- Carries one bronze road roller of a tracked crawler between two side walls.
- The walls' inner faces stand 29 mm apart, each with a reamed blind hole, 5 mm across and 5 mm deep. One wall is pushed on sideways after the axle is in place, and comes off again for service.
- The roller is 28.4 mm long over its hubs, with a reamed 6 mm bore, and turns on the axle.
- Worst load: the whole robot on one roller as it climbs an edge, 100 N.
- Slow running, in dripping water.
- 32 a year.

A standing axle with a turning roller needs no bearings in the walls. The roller is bronze, so a stainless axle is a good partner in water, and 303 turns cleanly from bar.

The middle is 5.96 mm across and 29 mm long: 0.04 mm of running play in the roller, and shoulders that meet both walls. The ends are 4.98 mm, which push into the holes by hand, so the wall can be taken off again. They are 4 mm long in holes of 5 mm, so they never touch bottom, and 0.3 mm chamfers lead them in.

Taken as 100 N at mid-span, the bending is 100 x 29 / 4 = 725 N mm. A 5.96 mm round bears that with 35 N/mm². At an end, 50 N with a 2 mm lever gives 8 N/mm². The journal and one end are turned on the bar, the other end in a collet.

The model, in FreeCAD:

```python
"""Roller axle."""

import FreeCAD as App
import Part
from FreeCAD import Vector

LEAD_IN = 0.3
PLAY = 0.04  # off a shaft that runs in a reamed hole
SLIP = 0.02  # off a shaft that is pushed into one
FRAME_IN = 14.5


def symmetric(half):
    """A turned section from its upper half, which starts at the outside."""
    return [(d, -z) for d, z in reversed(half)] + half


def turned(section):
    """Revolves a turned section, given as (diameter, z) points, about Z."""
    points = [Vector(d / 2, 0, z) for d, z in section]
    face = Part.Face(Part.makePolygon(points + [points[0]]))
    return face.revolve(Vector(0, 0, 0), Vector(0, 0, 1), 360)


ROLLER_AXLE_SECTION = symmetric([
    (6 - PLAY, FRAME_IN),
    (5 - SLIP, FRAME_IN),
    (5 - SLIP, FRAME_IN + 4 - LEAD_IN),
    (5 - SLIP - 2 * LEAD_IN, FRAME_IN + 4),
    (0, FRAME_IN + 4),
])

axle = turned(ROLLER_AXLE_SECTION)

result = axle
Part.show(result)
```
